A plastic crank in a door lock drives the latch through a roller, and this pin joins the two for good. The crank is 4.4 mm thick at that place, with a hole to be sized to the pin. The roller is 9.3 mm long with a 3.0 mm bore and starts 0.2 mm from the crank's rear face; it must turn freely and not come off. A forced key puts 65 N across the roller, at worst 7.9 mm from the crank's face. Fitting is from the roller's side only. Grease, damp and salt. 100,000 a year.

Bending settles the pin: 65 × 7.9 = 514 N mm. At 2.7 mm diameter that is 266 MPa, which drawn low-carbon steel should stand, though without much in hand. The same diameter leaves 0.3 mm of play in the roller's bore.

At this volume it is cold headed from C10C wire and zinc plated. The head is 3.6 mm across, enough to hold a 3.0 mm bore and small enough to form easily. It is 2.4 mm high with a rounded end.

The shank is 14 mm long: through the roller with 0.35 mm of end play, then about 4.3 mm into the crank. That end is knurled 0.2 mm over its diameter, so it still passes the roller and then bites in the plastic. A short taper leads it in. The crank's hole is to be 2.67 mm across, which gives the 2.9 mm knurl 0.23 mm to bite.

The model, in CadQuery:

```python
"""Crank pin."""

import cadquery as cq

PIN_D = 2.7
PIN_HEAD_D = 3.6
PIN_HEAD_H = 2.4
PIN_L = 14


def pin_profile():
    return (
        cq.Sketch()
        .polygon([
            (0, PIN_L),
            (0, -PIN_HEAD_H),
            (PIN_HEAD_D / 2 - 0.5, -PIN_HEAD_H),
            (PIN_HEAD_D / 2, 0),
            (PIN_D / 2, 0),
            (PIN_D / 2, PIN_L - 0.4),
            (PIN_D / 2 - 0.2, PIN_L),
            (0, PIN_L),
        ])
        .vertices(cq.selectors.NearestToPointSelector((PIN_HEAD_D / 2, -PIN_HEAD_H, 0)))
        .fillet(1)
    )


# The shank's end has a straight knurl, 0.2 over its diameter, which passes the roller and bites in the crank; drawn plain
pin = cq.Workplane("XZ").placeSketch(pin_profile()).revolve(360, (0, 0, 0), (0, 1, 0))

result = pin
```
